A sprung lever outside a printer's side frame is pushed back by a cam at every turn. If it is knocked or pushed by hand it must not swing much further. Please design the fixed stop for its edge.

Everything is measured from the frame's outer face and from the axis of a 2.0 mm hole provided in the 1.52 mm steel frame.
- The lever is 1.52 mm thick and lies 8.0 to 9.5 mm out.
- At rest its edge is 3.45 mm from the hole's axis. In running it comes 0.7 mm nearer, and must then still clear the stop by 1 mm.
- It must be stopped before it has moved 2.5 mm from rest.
- A knock is worth 10 N.
- Yearly need: 60,000, one for each of two frames.

The clearances settle the diameter. With a 3 mm pin the lever's edge rests 1.95 mm away, passes 1.25 mm clear in running, and is stopped after 1.95 mm, inside the 2.5 allowed.

It is a plain cold-headed steel pin, zinc plated. A 1.95 mm tail goes through the frame's hole and is riveted over behind; the 3 mm body forms the shoulder that seats on the outer face. The body stands 14 mm high, so it passes the lever's outer face by 4.5 mm, and its end has a 0.25 mm chamfer.

The knock acts about 8.8 mm out: 10 × 8.8 = 88 N mm. On the tail, the weakest section, that is 120 MPa, which mild steel carries without bending.

The model, in CadQuery:

```python
"""Stop pin."""

import cadquery as cq

THICK = 1.52
POST_D = 3

tail = 2

# profile of (diameter, z), from the riveted head upward
profile = [
    (0, -THICK - 0.6),
    (tail + 1.2, -THICK - 0.6),
    (tail + 1.2, -THICK),
    (tail - 0.05, -THICK),
    (tail - 0.05, 0),
    (POST_D, 0),
    (POST_D, 14),
    (0, 14),
]

result = (
    cq.Workplane("XZ")
    .polyline([(d / 2, z) for d, z in profile])
    .close()
    .revolve(360, (0, 0, 0), (0, 1, 0))
    .faces(">Z")
    .edges()
    .chamfer(0.25)
)
```
